Please design the white sleeve that covers a waiter robot's upper arm. A steel tube inside, 25 mm in diameter, carries all the load; the sleeve only has to look right and survive knocks.

The datum is the shoulder's centre, with distances measured down the arm:
- The shoulder is a ball of 138 mm diameter; the sleeve's top sits on it.
- The elbow cover begins at 243 mm, with an outside diameter of 80 mm. Its round plug fits 14 mm deep in the sleeve, and tapers to a blunt point beyond that. The plug is 73.2 mm across and flares by 2.4 mm in radius at its root.
- In assembly the sleeve passes down over the tube's top flange. This is 70 mm wide and 6 mm thick, and lies flat against one side of the tube. The sleeve may be held off-centre meanwhile.

Wiped daily with mild cleaner. 300 a year.

A plain round sleeve with a good surface, 300 times a year, is worth a small injection mould. ABS takes knocks and needs no paint.

The outside grows from 40 mm radius at the elbow to 44 mm at the shoulder, about 1.2 degrees, and so leaves the mould freely. The bore widens the same way and keeps the wall at 3 mm, so a straight core pulls out at the top.

The top edge is hollowed to a radius of 69.1 mm. It seats on the ball with 0.1 mm for adhesive and centres itself. At the elbow the bore is 37 mm in radius, 0.4 mm more than the plug, with a 2.4 mm cone at the mouth for the plug's root.

That bore also decides assembly. With the sleeve held 15 mm off-centre, the flange's corners lie 35.2 mm from its axis and pass.

CAD program (build123d, mm):

```python
"""Upper arm. A sleeve whose top is a seat for the shoulder."""

import math
from build123d import *

GLUE = 0.1
BALL_R = 69
ARM_WALL = 3
UPPER_ARM = 305
SLEEVE_R = 44  # where the upper arm meets the shoulder
ELBOW_R = 40
ELBOW_LEG = 62
SPIGOT = 14
SOCKET_R, SOCKET_CONE, PIN_DRAFT = ELBOW_R - ARM_WALL, 2.4, 0.012

end, seat = ELBOW_LEG - UPPER_ARM, BALL_R + GLUE
rim, lip = ((r, -math.sqrt(seat ** 2 - r ** 2)) for r in (SLEEVE_R, SLEEVE_R - ARM_WALL))
with BuildPart() as arm:
    with BuildSketch(Plane.YZ):
        with BuildLine():
            Polyline(rim, (ELBOW_R, end), (SOCKET_R + SOCKET_CONE, end), (SOCKET_R, end + SOCKET_CONE), (SOCKET_R + PIN_DRAFT * SPIGOT, end + SPIGOT), lip)
            RadiusArc(lip, rim, -seat)
        make_face()
    revolve()

result = arm.part
```
